A cold saw lowers a slowly turning toothed disc into clamped mild steel bar. Design that disc. The spindle axis is the datum for all positions.

- Centres on a spigot made for a 32 mm H7 bore.
- Is clamped between two flat flanges, 100 mm across.
- Is driven by two or four 12 mm pins, evenly spaced on a 64 mm circle. Torque reaches 250 N m.
- Cuts solid bar up to 50 mm wide at 30 rpm, fed at 100 mm/min. Expect about 1,300 N along the rim and 500 N towards the spindle.
- Reaches 90 mm beyond the flanges, even after sharpening has taken 6 mm off the radius.
- Leaves a slot no wider than 2.5 mm, and must not rub or jam in it.
- Works flooded with water-based coolant, under a guard that clears 350 mm.
- 3,000 a year.

Reach fixes the diameter: 100 + 2 × (90 + 6) = 292 mm, so I take 300.

At 28 m/min, high-speed steel M2 suits mild steel and can be resharpened as one solid piece. At 3,000 a year the blank is laser-cut, then hardened and ground in the bore, on the sides and round the teeth.

The rim is 2 mm thick. The sides taper to 1.7 mm beside the hub, so the web draws clear of the slot's walls. The hub is flat over 110 mm and 1.6 mm thick, because the same wheel sweeps across it.

Ninety teeth put nearly five pitches in a 50 mm bar, with 2.5 mm gullet radii to hold the chips. Every second tooth has both corners chamfered and opens the middle of the slot. The square teeth, 0.2 mm lower, take the corners, so no chip is as wide as the slot.

Four 12.5 mm holes accept either pin count. Two pins at full torque press 3,900 N each on 12 × 1.6 mm, about 200 N/mm².

CAD program (build123d, mm):

```python
"""Blade."""

from math import acos, cos, degrees, radians, sin, sqrt
from build123d import *

BLADE_D = 300
THICKNESS = 2  # at the tips
BORE_D = 32  # saw bore 32 H7
PIN_HOLES, PIN_HOLE_D, PIN_CIRCLE = 4, 12.5, 64  # cold saw drive pattern 4/12/64, with play on pins to 12
PIN_ANGLE = 15  # first drive hole, from +x
HUB_D = 110  # seats flanges of 100
HUB_THICKNESS = 1.6  # not the full thickness, since the wheel that hollows a side runs on over the hub
HOLLOW = 0.15  # side clearance beside the hub
BLEND_R = 2.5  # the wheel's corner, at the hub's edge
TEETH = 90
TOOTH_ANGLE = 87.5  # first chamfered tooth, from +x
TOOTH_DEPTH = 4.7
GULLET_R = 2.5
HOOK = 18
CLEARANCE = 12  # of the land
LAND = 1.5  # ground flat behind each edge
BACK_ANGLE = 22  # fall of the curved back where it leaves the land
DROP = 0.2  # triple-chip form: the square teeth stand under the chamfered ones
MIDDLE_EDGE = THICKNESS / 3  # left between the two chamfers
CHAMFER_ANGLE = 45
CHAMFER_RELIEF = 16  # fall of the chamfers behind the tip
CHAMFER_LENGTH = 7  # from ahead of the tip to past the back
TIP_R = BLADE_D / 2
HUB_R = HUB_D / 2
TIP_Z = THICKNESS / 2
HUB_Z = HUB_THICKNESS / 2
HUB_STEP = TIP_Z - HOLLOW - HUB_Z
PITCH = 360 / TEETH
CHAMFERED = range(0, TEETH, 2)


def heading(n, angle=0):
    """Direction at an angle to the radius through the tip of tooth n."""
    return Vector(1, 0).rotate(Axis.Z, TOOTH_ANGLE + n * PITCH + angle)


def hub_blend():
    """Radial section of the hub's edge, from the flat seat up to the tapered side."""
    return CenterArc((HUB_R, HUB_Z + BLEND_R), BLEND_R, -90, degrees(acos(1 - HUB_STEP / BLEND_R)))


def tooth_face(n):
    """Tip and foot of the hooked face, and the centre of the gullet ahead of it."""
    r = TIP_R if n % TEETH in CHAMFERED else TIP_R - DROP
    gullet_circle = TIP_R - TOOTH_DEPTH + GULLET_R
    aside = r * sin(radians(HOOK)) - GULLET_R
    length = r * cos(radians(HOOK)) - sqrt(gullet_circle**2 - aside**2)
    tip = heading(n) * r
    foot = tip - heading(n, -HOOK) * length
    return tip, foot, foot + heading(n, -HOOK - 90) * GULLET_R


def tooth_back(n):
    """Crest, heel and radius of the curved back, which blends into the next gullet."""
    crest = tooth_face(n)[0] + heading(n, CLEARANCE + 90) * LAND
    gullet = tooth_face(n + 1)[2]
    inward, span = -heading(n, BACK_ANGLE), gullet - crest
    radius = (span.length**2 - GULLET_R**2) / (2 * (span.dot(inward) + GULLET_R))
    return crest, gullet + (inward * radius - span).normalized() * GULLET_R, radius


def chamfer_plane(n):
    """Cross-section just ahead of tooth n: x outward, z back along its chamfers."""
    tip = tooth_face(n)[0]
    return Plane(tip, heading(n, CHAMFER_RELIEF), heading(n, CHAMFER_RELIEF + 90)).offset(-1)


with BuildPart() as blade:
    # Disc with a flat hub and hollow-ground sides
    with BuildSketch(Plane.XZ):
        with BuildLine():
            blend = hub_blend()
            Polyline(blend @ 1, (TIP_R, TIP_Z), (TIP_R, 0), (0, 0), (0, HUB_Z), blend @ 0)
        make_face()
        mirror(about=Plane.XZ)  # the rear side is like the front
    revolve(axis=Axis.Z)

    # Teeth: hooked face, land, curved back, round gullet
    with BuildSketch():
        with BuildLine():
            for n in range(TEETH):
                tip, foot, _ = tooth_face(n)
                crest, heel, radius = tooth_back(n)
                Polyline(foot, tip, crest)
                RadiusArc(crest, heel, -radius)
                RadiusArc(heel, tooth_face(n + 1)[1], GULLET_R)
        make_face()
    extrude(amount=THICKNESS, both=True, mode=Mode.INTERSECT)

    # Both corners come off every second tooth
    with BuildSketch(*[chamfer_plane(n) for n in CHAMFERED]):
        with Locations(Location((0, MIDDLE_EDGE / 2), -CHAMFER_ANGLE)):
            Rectangle(2 * THICKNESS, THICKNESS, align=(Align.CENTER, Align.MIN))
        mirror(about=Plane.XZ)  # front chamfer
    extrude(amount=CHAMFER_LENGTH, mode=Mode.SUBTRACT)

    # Bore and drive holes
    Hole(BORE_D / 2)
    with PolarLocations(PIN_CIRCLE / 2, PIN_HOLES, PIN_ANGLE):
        Hole(PIN_HOLE_D / 2)

result = blade.part
```
